- A robot's column must turn half a turn each way, then meet a solid stop about 2° later. This loose stop is knocked over by the column and blocks it on either side.
- Datum: column axis; z 0 is the base plate's top.
- Pivot: steel sleeve, 8 mm outside, z 0 to 16, 35 mm from the axis; a 12 × 1.6 washer lies on it.
- Post: floor at z 3; flat cheeks from z 3 to 14, each 3 mm outside a line through the pivot at 38° to the radius. Its pocket reaches 19 mm from the pivot and is 13.6 mm round at the pivot.
- Column: lug at z 15 to 21.5, radius 46 to 59, 6 mm wide inside and 24 outside; floor above it at z 21.5.
- Stall torque 6.2 N m.
- 200 a year.

The lug's inner edge pushes square to the arm's slanted side, along a line 39 mm from the column's axis, so the stall gives 6.2 / 0.039 = 159 N. The lug passes above the post, so the toggle has to be struck high and supported low.

Its arm is 6 mm thick, to lie flat on either cheek, and 18 mm long. It rises to z 19: that gives the lug 4 mm to push on and leaves 2.5 mm under the column's floor. Above the cheek the arm bends over about 3 mm, so 159 × 3 / (11.25 × 6² / 6) = 7 MPa across the printed layers. Solid PETG bears that.

The 8.2 mm bore turns on the sleeve. The boss ends at z 15.8, just short of the sleeve's end, so the screw clamps the washer on steel and the toggle stays free. A 13.5 mm recess sinks the washer into the arm. The part is printed with its bore upright and needs no supports.

CAD program (build123d, mm):

```python
"""Stop toggle. The column's lug throws it against a cheek of the post, which stops the column just past half a turn either way.
Here x = y = 0 is the pivot and z = 0 the base plate's top; the arm points along -y, away from the column's axis"""

import math
from typing import NamedTuple
from build123d import *

CUT = Mode.SUBTRACT
Z = Vector(0, 0, 1)
STANDING = (Align.CENTER, Align.CENTER, Align.MIN)
BOTH = (-1, 1)


def at_z(z, spots):
    return [(x, y, z) for x, y in spots]


BUTTON = "ISO7380"
SLEEVE_D = 8


class Screws(NamedTuple):
    """A set of like screws. They cross the joint face at the points, point along way, and have their heads grip behind it."""
    kind: str
    d: int
    length: int
    grip: float
    way: Vector
    points: list

    def places(self, back=0):
        return [Plane(Vector(p) - self.way * back, z_dir=-self.way).location for p in self.points]


PLATE_SIZE = (296, 266, 6)
PLATE_UNDER = 150
PLATE_TOP = PLATE_UNDER + PLATE_SIZE[2]
TOGGLE_SIZE = (6, 18)
TOGGLE_BOSS = 13
TOGGLE_SLEEVE = 16
TOGGLE_TOP = 19
POST_SCREWS = Screws(BUTTON, 4, 8, 3, -Z, [(s * 12.5, -33, PLATE_TOP) for s in BOTH])
SLEEVE_HOLE = SLEEVE_D + 0.2


def facing(point, way, along=None):
    return Plane(point, x_dir=along, z_dir=way).location


def block(xs, ys, zs, mode=Mode.ADD):
    with Locations((min(xs), min(ys), min(zs))):
        Box(*(abs(b - a) for a, b in (xs, ys, zs)), align=Align.MIN, mode=mode)


def rods(d, long, way, points, mode):
    with Locations(*[facing(p, way * math.copysign(1, long)) for p in points]):
        Cylinder(d / 2, abs(long), align=STANDING, mode=mode)


def round_z(d, z0, z1, spots=((0, 0),), mode=Mode.ADD):
    rods(d, z1 - z0, Z, at_z(z0, spots), mode)


heights = (POST_SCREWS.grip, TOGGLE_SLEEVE - 0.2)
with BuildPart() as toggle:
    round_z(TOGGLE_BOSS, *heights)
    block([s * TOGGLE_SIZE[0] / 2 for s in BOTH], (-TOGGLE_SIZE[1], 0), (heights[0], TOGGLE_TOP))
    round_z(TOGGLE_BOSS + 0.5, heights[1], TOGGLE_TOP, mode=CUT)  # its washer lies sunk, clear of the column's floor
    round_z(SLEEVE_HOLE, *heights, mode=CUT)

result = toggle.part
```
